A robot's laser head turns at 360 rpm on a fixed base, 500,000 of which are needed a year. Datum: the turning axis and the tops of four posts, 4.6 mm across, at (41, -32), (41, 32), (-24, 42) and (-31, -32) mm, for 2.2 mm screws. The head's bearing has a 20 mm bore, is 32 mm outside and 7 wide, and stands at 3.5 mm height on its still inner ring. A coil 15.6 mm across rises through the middle to 9.5 mm. A belt motor hangs below at (54, 0), with a 6.2 mm nose and two M1.6 holes 13 mm apart along y. A light barrier on the head, with a 3 mm slot at 22.1 mm radius, reaches down to 5 mm; the slot's roof is at 9.7. It must read speed and a zero position from the base. The head's skirt ends at 11 mm height and 34.7 mm radius; dust must stay out. A deck lies above, at 13.5 mm; at (33, -24) a screw's head hangs from it to 12.7 mm.

Belt tension and the light barrier both need the motor, bearing and marks in fixed places, so one PC-ABS moulding carries all three. Its floor is 2 mm thick.

The bearing's inner ring is glued on a spigot 19.88 mm across, against a shoulder that touches that ring alone. The spigot is hollow, 16.2 mm, for the coil.

For the barrier, 15 vanes stand in a ring. They are 1.4 mm thick, which leaves 0.8 mm on each side in the slot. Fourteen are 12 degrees wide and one is 6, which marks zero. Moulding them in saves a separate code disc and its alignment.

A rim runs round head and motor up to 12.2 mm. It overlaps the head's skirt by 1.2 mm in height with 1 mm of gap, except toward the motor, so most dust has to turn twice to get in. Four ears reach the posts. Two have collars underneath that find the posts' tops, one of them long, so that small errors in spacing don't jam it.

The model, in FreeCAD:

```python
"""Lidar base. The turning axis is at x = y = 0, and the posts' tops are at z = 58, counted from the ground.
LIDAR_AT, LIDAR_POSTS and DUCT_POST are places from the robot's middle."""

import math
import FreeCAD as App
import Part
from FreeCAD import Vector

THIN = 2
FINE, LAND = 0.6, 2.8  # draft of bosses, ribs and bores; length of a seat without any
BOSS = 4.6
HOLE = 2.5
LIDAR_AT = (0, 102)
DRUM_FOOT = 69
LIDAR_SEAT = 58
LIDAR_MOTOR_X = 54
BEARING_Z = 61.5
LIDAR_POSTS, DUCT_POST = [(41, 70), (41, 134), (-24, 144)], (-31, 70)
VANE_R = 22.1
VANE_TOP = 66.5
VANES = 15
LIDAR_MOTOR = dict(d=24.4, length=12.3, nose=6.2, shaft=2, reach=9, pitch=13, screw=1.6)  # size 300


def away(centre, distance, degrees):
    return (centre[0] + distance * math.cos(math.radians(degrees)), centre[1] + distance * math.sin(math.radians(degrees)))


def bearing(a, b):
    return math.degrees(math.atan2(b[1] - a[1], b[0] - a[0]))


def inset(z0, z1, draft):
    return abs(z1 - z0) * math.tan(math.radians(draft))


def disc(at, d, z0, z1, draft=0):
    """A round boss or bore from z0 to z1, narrowing on its way by the draft."""
    foot, way, height = Vector(at[0], at[1], z0), Vector(0, 0, z1 - z0), abs(z1 - z0)
    if not draft:
        return Part.makeCylinder(d / 2, height, foot, way)
    return Part.makeCone(d / 2, d / 2 - inset(z0, z1, draft), height, foot, way)


def hull(circles, z, grow=0):
    """The outline of a band drawn anticlockwise round circles (x, y, radius)."""
    circles = [(x, y, r + grow) for x, y, r in circles]
    pairs = list(zip(circles, circles[1:] + circles[:1]))
    leaves = [bearing(a, b) - math.degrees(math.acos((a[2] - b[2]) / math.dist(a[:2], b[:2]))) for a, b in pairs]
    edges = []
    for k, (a, b) in enumerate(pairs):
        sweep = (leaves[k] - leaves[k - 1]) % 360
        arc = [Vector(*away(a, a[2], leaves[k - 1] + sweep * f), z) for f in (0, 0.5, 1)]
        edges.append(Part.Arc(*arc).toShape())
        edges.append(Part.makeLine(arc[2], Vector(*away(b, b[2], leaves[k]), z)))
    return Part.Wire(edges)


def slot(a, b, width):
    return [(*a, width / 2), (*b, width / 2)]


def prism(circles, z0, z1, draft=0):
    """The band round the circles at z0, drawn to z1 and narrowing on its way by the draft."""
    if not draft:
        return Part.Face(hull(circles, z0)).extrude(Vector(0, 0, z1 - z0))
    return Part.makeLoft([hull(circles, z0), hull(circles, z1, -inset(z0, z1, draft))], True, True)


def turned(profile):
    """A profile of corners (radius, z), revolved about the turning axis."""
    points = [Vector(0, r, z) for r, z in profile]
    section = Part.Face(Part.makePolygon(points + points[:1]))
    return section.revolve(Vector(0, 0, 0), Vector(0, 0, 1), 360)


def sector(r0, r1, a0, a1, z0, z1, draft):
    """A wedge between two bearings, its sides leaning inwards by the draft."""
    wires = []
    for z, lean in ((z0, 0), (z1, inset(z0, z1, draft))):
        corners = [away(away((0, 0), r, a), lean, a + side)
                   for r, a, side in ((r0, a0, 90), (r1, a0, 90), (r1, a1, -90), (r0, a1, -90))]
        points = [Vector(x, y, z) for x, y in corners]
        wires.append(Part.makePolygon(points + points[:1]))
    return Part.makeLoft(wires, True, True)


def motor_screws(motor, at, across):
    return [away(at, motor["pitch"] / 2, across + a) for a in (90, 270)]


LIDAR_MOTOR_SCREWS = motor_screws(LIDAR_MOTOR, (LIDAR_MOTOR_X, 0), 0)


def lidar_sketch(grow=0):
    return [(0, 0, 37.4 + grow), (LIDAR_MOTOR_X, 0, 14 + grow)]


def lidar_ears():
    return [(x - LIDAR_AT[0], y - LIDAR_AT[1]) for x, y in (*LIDAR_POSTS, DUCT_POST)]


floor = LIDAR_SEAT + THIN
base = prism(lidar_sketch(), LIDAR_SEAT, DRUM_FOOT + 1.2, FINE)
base = base.multiFuse([prism(slot(at, (at[0] / 2, at[1] / 2), 8.4), LIDAR_SEAT, floor) for at in lidar_ears()]).removeSplitter()

# Under two lugs: cones that find the tops of their posts. The second is long toward the first.
first, second = lidar_ears()[:2]
ends = [away(second, 0.3, bearing(first, second) + a) for a in (0, 180)]
base = base.multiFuse([
    disc(first, BOSS + 3, LIDAR_SEAT - 1.5, LIDAR_SEAT + 0.5),
    prism(slot(*ends, BOSS + 3), LIDAR_SEAT - 1.5, LIDAR_SEAT + 0.5),
]).removeSplitter()
base = base.cut(disc(first, BOSS + 0.1, LIDAR_SEAT, LIDAR_SEAT - 1.51, -16))
base = base.cut(prism(slot(*ends, BOSS + 0.1), LIDAR_SEAT, LIDAR_SEAT - 1.51, -16))

base = base.cut(prism(lidar_sketch(-1.7), DRUM_FOOT + 2, floor, FINE))

# Spigot and shoulder for the bearing; the ring of vanes that the angle sensor counts, the narrow one for zero
shoulder = disc((0, 0), 22.8, floor, BEARING_Z, 8)
spigot = turned([(0, BEARING_Z), (9.94, BEARING_Z), (9.94, BEARING_Z + LAND), (9.88, BEARING_Z + 6.6), (9.6, BEARING_Z + 6.9), (0, BEARING_Z + 6.9)])
lean = inset(floor, VANE_TOP, FINE)
ring = turned([(VANE_R - 0.7, floor), (VANE_R + 0.7, floor), (VANE_R + 0.7 - lean, VANE_TOP), (VANE_R - 0.7 + lean, VANE_TOP)])
vanes = [
    ring.common(sector(VANE_R - 3, VANE_R + 3, a, a + (90 if a == 0 else 180) / VANES, floor, VANE_TOP, FINE))
    for a in range(0, 360, 360 // VANES)
]
base = base.multiFuse([shoulder, spigot, *vanes]).removeSplitter()

base = base.cut(disc((0, 0), 16.2, LIDAR_SEAT - 1, BEARING_Z + 8, FINE))
holes = [disc((LIDAR_MOTOR_X, 0), LIDAR_MOTOR["nose"] + 0.1, LIDAR_SEAT - 1, floor + 1)]
holes += [disc(at, 1.9, LIDAR_SEAT - 1, floor + 1) for at in LIDAR_MOTOR_SCREWS]
holes += [disc(at, HOLE, LIDAR_SEAT - 1, floor + 1) for at in lidar_ears()]
for hole in holes:
    base = base.cut(hole)

result = base.removeSplitter()
Part.show(result)
```
